A technician lowers the cart's 6 kg plastic cover without seeing where it lands. Six identical pieces round the base plate should lead it home and then keep it centred; that makes 360 a year.

Take the base plate's top as height zero, and the edge of the cover's floor opening as zero sideways, inward positive. The plate is steel, 3.04 mm thick, with a slot for each piece, 10.3 mm long inward and 3.34 mm wide, centred at 13 mm. The cover's lip is 5 mm thick and comes to rest with its underside at 8 mm. At the cart's front right piece, a lug on the lip, for a cable clip, ends 10 mm to one side of the slot's middle; 8 mm to the other side begins the foot of an aluminium end plate, which lies on the base plate. The two drive wheels rise through the plate to 67 mm, with their tyres 4 mm inside the opening's edge; the lip beside them is 11 mm wide, out to the cover's wall. At rest it should have about 1 mm of play at each piece. It must find its way from 15 mm off. The whole cover may lean on one piece, 60 N sideways. Nothing sharp, please, as hands and cables pass here.

A flat blade standing on edge does this with no bending. It is laser-cut from 3.04 mm mild steel and welded through the plate's slot, then coated with the plate.

The outer edge stands at 1 mm, which gives the play. It rises straight for 22 mm, well past the lip's top at 13 mm, so the cover is held by an upright edge and not by a slope. Above that it slopes inward by 16 mm up to a height of 46 mm. With the 1 mm of play, that catches an edge up to 17 mm off. Two places miss the 15 mm until the pieces round the blade are changed. The drive wheels stand 21 mm taller than the blades, so a cover more than 4 mm off to either side comes down on a tyre before a blade can lead it, 11 mm short of the need. The cover's designer is asked to cut the lip away beside each wheel, flush with the cover's wall, 11 mm deep and 160 mm long, which makes the 4 mm 15 mm. And a cover more than 8.5 mm off to the cart's left sets its lug down on the tip of the front right blade, 6.5 mm short of the need. The base plate's designer is asked to move that slot 8 mm away from the lug, which makes the 8.5 mm 16.5 mm. The end plate's designer is asked to cut back the near corner of the foot by 5 mm, over the outer 22 mm of the foot, which leaves 3.5 mm beside the moved blade. The blade itself suits these changes as it is, so all six stay identical.

The blade is 24 mm wide at its foot and 8 mm at its tip. A 10 mm tab under the middle fits the slot and sets the position, so the welder needs no jig. The tab is the weakest section: 60 N at 46 mm is 2.8 N m, or 54 MPa. The three upper corners are rounded by 4 mm for hands and cables. The laser leaves the edges along both faces sharp, so those above the plate are rounded by 0.5 mm before welding.

CAD program (build123d, mm):

```python
"""Cover guide. z = 0 is the base plate's top; x = 0 is the blade's outer edge, at the brief's 1 mm, and inward is -x. The tab hangs below, in the plate's slot; the slope catches the edge of the cover's opening up to 17 off."""

from build123d import *

SHEET_T = 3.04
GUIDE_W = 24
GUIDE_H = 46
GUIDE_STRAIGHT = 22
GUIDE_TIP = 8
GUIDE_TAB = 10
BOARD_R = 4
GUIDE_EDGE_R = 0.5

with BuildPart() as guide:
    with BuildSketch(Plane.XZ) as flat:
        Polygon((-GUIDE_W, 0), (0, 0), (0, GUIDE_STRAIGHT), (GUIDE_TIP - GUIDE_W, GUIDE_H), (-GUIDE_W, GUIDE_H), align=None)
        fillet(flat.vertices().filter_by(lambda v: v.Y > 1), BOARD_R)
        with Locations((-GUIDE_W / 2, 0)):
            Rectangle(GUIDE_TAB, SHEET_T, align=(Align.CENTER, Align.MAX))
    extrude(amount=SHEET_T / 2, both=True)
    # The edges along both faces, for hands and cables; foot and tab stay square for the weld
    fillet(guide.edges().filter_by(lambda e: e.center().Z > 1 and abs(e.center().Y) > 1), GUIDE_EDGE_R)

result = guide.part
```
